Design the lower skin of a sailplane's right wing panel; we need 24 a year.

Datum: x outward from the aircraft's centre, y forward. The panel runs from x = 75 to 1602. Leading and trailing edges: -12 and -256 at the root, -23 and -246 at x = 780, -33 and -238 at 1100, -66 and -213 at 1450, then a raked tip. The surface bulges up to 5.6 mm below the joint with the upper skin.

A flap hinges on the line y = -198 from x = 76 to 777. An aileron hinges on the line from (778, -198) to (1445, -172). Both hang on cloth strips glued 8 mm wide to this skin's inside. Two servo covers, 45.9 x 47.9 mm, lie flush in this skin with a gap of 0.3 mm all round, and have their middles near (388, -143) and (956, -135), the second turned with its hinge. A screw head of 9 mm enters at (97, -121).

Rigid foam will fill the wing and bond to the skin. Expect 10 g, rain and strong sun.

With foam bonded behind it, the skin has to hold the shape and keep out weather, but it needn't resist wrinkling alone. That lets it be thin. The skin is about 0.24 m2: at 0.48 mm in ASA it weighs some 0.12 kg, at 1 mm more than twice that.

I form it from 0.5 mm sheet in a mould. A bulge of 5.6 mm is a shallow draw, so the sheet hardly thins, and ASA keeps its strength in the sun.

Behind 64% of the chord the section is flat. Both hinge lines and the 8 mm glue strips ahead of them lie in that region, so the hinges are straight.

The openings are routed after forming: one cut for flap and aileron, 0.2 mm ahead of their hinges; two servo bays with 4 mm corners; and a 10 mm hole for the screw head. The tip keeps its own trailing edge outboard of the aileron.

CAD program (CadQuery, mm):

```python
"""Wing bottom right."""

import math
import cadquery as cq

SEAM = 0.18
WING = [  # x, leading edge, trailing edge
    (40, -12, -256),
    (400, -16, -252),
    (780, -23, -246),
    (1100, -33, -238),
    (1300, -47, -227),
    (1450, -66, -213),
    (1540, -88, -201),
    (1580, -113, -194),
    (1596, -141, -190),
    (1602, -164, -188),
]
ROOT = 75
WING_WALL = 0.48
WING_BULGE = 0.058
LOCK_AT = (97, -121)
FLAP_LINE = ((76, -198), (777, -198))
AILERON_LINE = ((778.2, -198), (1445, -172))
FLAP_HORN_X, AILERON_HORN_X = 403, 973
HINGE_GAP = 0.2
END_GAP = 1.2
LINK_X = 4.25
WING_BAY = ((-34, 12.5), (-31.5, 17))


def steps(a, b, count):
    return [a + (b - a) * k / count for k in range(count + 1)]


def along(rows, s):
    """The row at station s, on curves that pass through the given rows and never overshoot them."""
    k = max(min(sum(r[0] <= s for r in rows), len(rows) - 1), 1) - 1
    step = rows[k + 1][0] - rows[k][0]
    t, out = (s - rows[k][0]) / step, []
    for c in range(1, len(rows[0])):
        rate = [(rows[i + 1][c] - rows[i][c]) / (rows[i + 1][0] - rows[i][0]) for i in (max(k - 1, 0), k, min(k + 1, len(rows) - 2))]
        p, q = (2 * a * b / (a + b) * step if a * b > 0 else 0 for a, b in zip(rate, rate[1:]))
        out.append((1 + 2 * t) * (1 - t) ** 2 * rows[k][c] + t * (1 - t) ** 2 * p + t * t * (3 - 2 * t) * rows[k + 1][c] + t * t * (t - 1) * q)
    return out


def wing_bottom(x, t):
    """The flat side of the wing, which carries the hinges."""
    lead, trail = along(WING, x)
    c = t * t
    return lead + (trail - lead) * c, (lead - trail) * WING_BULGE * t * max(1 - (c / 0.64) ** 2, 0) ** 2 + WING_WALL * (1 - max(1 - t / 0.5, 0) ** 3)


def sunk(form, s, t, depth):
    """The point that lies depth under the form's surface, in the plane of station s."""
    (u, h), (u0, h0), (u1, h1) = form(s, t), form(s, max(t - 0.001, 0)), form(s, min(t + 0.001, 1))
    if not depth:
        return u, h
    size = math.copysign(math.hypot(u1 - u0, h1 - h0), form(s, 1)[0] - form(s, 0)[0])
    nu, nh = (h1 - h0) / size, (u0 - u1) / size
    (ua, ha), (ub, hb) = form(s - 0.5, t), form(s + 0.5, t)
    depth *= min(math.hypot(1, (ub - ua) * nu + (hb - ha) * nh), 2.2)
    return u + depth * nu, h + depth * nh


def turning(test, a, b):
    """Where test turns true, between a (false) and b (true)."""
    for _ in range(24):
        a, b = (a, (a + b) / 2) if test((a + b) / 2) else ((a + b) / 2, b)
    return b


def span_of(form, s, depth):
    """The part of a section that still stands over the parting plane at that depth."""
    above = lambda t: sunk(form, s, t, depth)[1] > -1e-6
    ts = [k / 50 for k in range(51) if above(k / 50)]
    return ts[0] and turning(above, ts[0] - 0.02, ts[0]), 1 if ts[-1] == 1 else turning(above, ts[-1] + 0.02, ts[-1])


def curve(form, s, depth=0, count=28):
    a, b = span_of(form, s, depth)
    return [(u, h if h > 0.001 else 0) for u, h in (sunk(form, s, t, depth) for t in steps(a, b, count))]


def closed(*runs):
    """A wire through runs of points: a spline through each long run, and lines from one run to the next."""
    edges = []
    for run, then in zip(runs, runs[1:] + runs[:1]):
        if len(run) > 1:
            edges.append(cq.Edge.makeSpline(run, parameters=[float(k) for k in range(len(run))]))
        if (run[-1] - then[0]).Length > 0.001:
            edges.append(cq.Edge.makeLine(run[-1], then[0]))
    return cq.Wire.assembleEdges(edges)


def skin(form, stations, wall, point, drawn):
    """A half shell with that wall. drawn shifts its inside, where the sheet gathers."""
    wires = []
    for s in stations:
        outer, inner = curve(form, s), [drawn(s, *p) for p in curve(form, s, wall)]
        runs = outer, [(outer[-1][0], 0)], inner[::-1]
        wires.append(closed(*([point(s, *p) for p in run] for run in runs)))
    return cq.Solid.makeLoft(wires)


def downward(x, y, z):
    return cq.Vector(x, y, -z)


def gathered(x, y, h):  # the sheet gathers behind the swept edge of the tip
    lead, trail = along(WING, x)
    return y - max(0, 1 - (WING[-1][0] - x) / 25) * (y - trail) / (lead - trail), h


WING_STATIONS = [ROOT + SEAM + (WING[-1][0] - ROOT - SEAM) * math.sin(a) for a in steps(0, math.pi / 2, 30)]


def outline(points, radius):
    """A polygon as a sketch, with round corners."""
    return cq.Sketch().face(cq.Wire.makePolygon(points, close=True)).vertices().fillet(radius)


def at(place, x, y):
    return cq.Vector(*(place * cq.Location((x, y, 0))).toTuple()[0])


def hinge(line):
    (x0, y0), (x1, y1) = line
    return cq.Location((x0, y0, 0), (0, 0, 1), math.degrees(math.atan2(y1 - y0, x1 - x0)))


FLAP = hinge(FLAP_LINE)
AILERON = hinge(AILERON_LINE)
FLAP_SERVO = FLAP * cq.Location((FLAP_HORN_X - FLAP_LINE[0][0] - LINK_X, 62, 0))
AILERON_SERVO = AILERON * cq.Location((AILERON_HORN_X - AILERON_LINE[0][0] - LINK_X, 63.5, 0))


def cut_out(ahead):
    """The room for the control surfaces in a skin that ends so far ahead of their hinges."""
    start, end = -20, math.dist(*AILERON_LINE) + END_GAP
    return outline(
        [
            at(FLAP, start, ahead),
            at(AILERON, 0, ahead),
            at(AILERON, end, ahead),
            at(AILERON, end, -60),
            at(FLAP, start, -75),
        ],
        3,
    )


def on_plan(place, x, y, radius):
    return outline([at(place, *p) for p in [(x[0], y[0]), (x[1], y[0]), (x[1], y[1]), (x[0], y[1])]], radius)


openings = {
    "flap and aileron": cut_out(HINGE_GAP),
    "flap servo bay": on_plan(FLAP_SERVO, *WING_BAY, 4),
    "aileron servo bay": on_plan(AILERON_SERVO, *WING_BAY, 4),
    "lock screw": cq.Sketch().push([LOCK_AT]).circle(5).reset(),
}

part = cq.Workplane(obj=skin(wing_bottom, WING_STATIONS, WING_WALL, downward, gathered))
for opening in openings.values():
    part = part.cut(cq.Workplane("XY", origin=(0, 0, -20)).placeSketch(opening).extrude(50))

result = part
```
